At the end of each arm of a spraying drone, one part holds the motor. The origin is where the rotor's upright axis meets the arm's axis; x points outward.

- Arm: carbon tube, 50 mm outside, ending at x = −46. It has a level 5.1 mm cross hole at x = −79. The joint must come apart and must not crush the tube.
- Motor: its face is at z = 38, with four M5 threads on a 44 mm square. An open 35.02 mm bore in the face needs centring; a spring ring, 34.5 × 29 mm, rests in it at z = 41.5. In the middle of the bore the shaft's end screw turns with the rotor: its 20 mm washer reaches down to z = 41.5, its 17.5 mm head to z = 36.
- Speed controller: two M4 screws at x = −100, y = ±22.5, on a seat at z = 30.
- Four M4 studs from below at x = ±8.5, y = ±19, shoulders at z = 28.
- Loads: 500 N upward, 30 N m about the rotor's axis.
- Rotor wash, spray, heat from the controller. Make 1,000 a year.

Carbon tube dislikes point loads, so the mount grips it all round: a slit clamp 66 mm long, bored to 50 mm. Two M5 screws close the 3.2 mm slit through ears underneath. A set screw enters the tube's cross hole and keeps the motor upright.

A 10 mm deck runs out from the clamp and past the rotor's axis. Thrust bends it most at the clamp's end: 500 × 0.046 = 23 N m on 58 × 10 mm, or 24 MPa. That is low for 6061-T6.

A 34.94 mm pilot on the deck centres the motor's bore, and its end, 3.5 mm up, is the seat for the spring ring. A 29 mm hole through it gives the turning screw head 5.75 mm of room all round; without it the rotor would jam. The hole also saves weight, and is no wider than the ring's bore. The clamp's flat top carries the controller and draws heat from it.

At 1,000 a year the blank is sawn from an extrusion of the clamp's outline, left taller on top for deck and pilot, and the deck is milled out of it. The bore is finished before slitting, while the ring is still stiff.

CAD program (CadQuery, mm):

```python
"""Motor mount."""

import math
import cadquery as cq

BOTH = (1, -1)
PITCH = {3: 0.5, 4: 0.7, 5: 0.8, 6: 1, 8: 1.25, 10: 1.5}
TAP_DRILL = {3: 2.5, 4: 3.3, 5: 4.2, 6: 5, 8: 6.8, 10: 8.5}
CLEARANCE = {3: 3.4, 4: 4.5, 5: 5.5, 6: 6.6, 8: 8.4}
DRILL_POINT = 118


def tan(degrees):
    return math.tan(math.radians(degrees))


TUBE_D = 50
CLAMP_X, MOUNT_HALF, CLAMP_TOP, CLAMP_CORNER = (-112, -46), 29, 30, 19
EAR_HALF, EAR_BOTTOM, EAR_SCREW_Z, EAR_SCREWS_X, SLIT = 9, -39, -34, (-100, -58), 3.175  # the heads lie 0.75 under the clamp
DECK_X, DECK_Z, DECK_CORNER, DECK_HOLE = (-70, 32), (28, 38), 8, 29
PILOT_D, PILOT_TOP = 34.94, 41.5  # locates the motor and carries its wave spring
MOTOR_SCREWS = [(sx * 22, sy * 22) for sx in BOTH for sy in BOTH]
POSTS = [(sx * 8.5, sy * 19) for sx in BOTH for sy in BOTH]
ESC_SCREWS, LOCK_X = [(-100, s * 22.5) for s in BOTH], -79

CLAMP_LENGTH = CLAMP_X[1] - CLAMP_X[0]
DECK_THICKNESS = DECK_Z[1] - DECK_Z[0]


def tapped_blind(size, at, thread):
    """The cutter for a blind tapped hole that goes down from a point."""
    drill = TAP_DRILL[size]
    depth = thread + 2 * PITCH[size]
    return (
        cq.Workplane("XZ", origin=at)
        .polyline([
            (0, 0),
            (size / 2, 0),
            (size / 2, -thread),
            (drill / 2, -thread),
            (drill / 2, -depth),
            (0, -depth - drill / 2 / tan(DRILL_POINT / 2)),
        ])
        .close()
        .revolve(360, (0, 0), (0, 1))
    )


# Clamp with its ears
half = [(MOUNT_HALF, CLAMP_TOP), (MOUNT_HALF, -MOUNT_HALF), (EAR_HALF, -MOUNT_HALF), (EAR_HALF, EAR_BOTTOM)]
clamp = (
    cq.Workplane("YZ", origin=(CLAMP_X[0], 0, 0))
    .polyline([*half, *((-y, z) for y, z in reversed(half))])
    .close()
    .extrude(CLAMP_LENGTH)
)
clamp = (
    clamp.edges("|X")
    .filter(lambda e: abs(e.Center().y) > MOUNT_HALF - 0.1 and e.Center().z < 0)
    .fillet(CLAMP_CORNER)
)
clamp = (
    clamp.edges("|X")
    .filter(lambda e: abs(e.Center().y) < EAR_HALF + 0.1 and abs(e.Center().z + MOUNT_HALF) < 0.1)
    .fillet(0.5)
)
clamp = clamp.edges("|X and <Z").fillet(1)

# Deck and pilot
deck = (
    cq.Workplane("XY", origin=(DECK_X[0], 0, DECK_Z[0]))
    .box(DECK_X[1] - DECK_X[0], 2 * MOUNT_HALF, DECK_THICKNESS, centered=(False, True, False))
    .edges("|Z and >X")
    .fillet(DECK_CORNER)
)
pilot = (
    cq.Workplane("XY", origin=(0, 0, DECK_Z[1]))
    .circle(PILOT_D / 2)
    .extrude(PILOT_TOP - DECK_Z[1])
    .faces(">Z")
    .edges()
    .chamfer(0.4)
)
mount = clamp.union(deck).union(pilot)
mount = mount.cut(cq.Workplane("XY").circle(DECK_HOLE / 2).extrude(PILOT_TOP))

# Tube bore and slit
bore = (
    cq.Workplane("XY")
    .polyline([
        (CLAMP_X[0], 0),
        (CLAMP_X[0], TUBE_D / 2 + 0.8),
        (CLAMP_X[0] + 0.8, TUBE_D / 2),
        (CLAMP_X[1], TUBE_D / 2),
        (CLAMP_X[1], 0),
    ])
    .close()
    .revolve(360, (0, 0), (1, 0))
)
slit = cq.Workplane("XY", origin=(CLAMP_X[0], 0, EAR_BOTTOM)).box(
    CLAMP_LENGTH, SLIT, -EAR_BOTTOM, centered=(False, True, False)
)
mount = mount.cut(bore).cut(slit)

# Motor screws and posts
deck_top = cq.Workplane("XY", origin=(0, 0, DECK_Z[1]))
mount = mount.cut(deck_top.pushPoints(MOTOR_SCREWS).circle(CLEARANCE[5] / 2).extrude(-11))
mount = mount.cut(deck_top.pushPoints(POSTS).circle(4 / 2).extrude(-12))

# ESC screws
for x, y in ESC_SCREWS:
    mount = mount.cut(tapped_blind(4, (x, y, CLAMP_TOP), 8))

# Ear screws: clearance on the left, thread on the right
ear_screws = [(x, EAR_SCREW_Z) for x in EAR_SCREWS_X]
mount = mount.cut(
    cq.Workplane("XZ", origin=(0, EAR_HALF, 0)).pushPoints(ear_screws).circle(CLEARANCE[5] / 2).extrude(EAR_HALF)
)
mount = mount.cut(
    cq.Workplane("XZ").pushPoints(ear_screws).circle(5 / 2).extrude(EAR_HALF + 0.5)
)

# Lock screw
mount = mount.cut(cq.Workplane("XZ", origin=(LOCK_X, MOUNT_HALF, 0)).circle(5 / 2).extrude(7))

result = mount
```
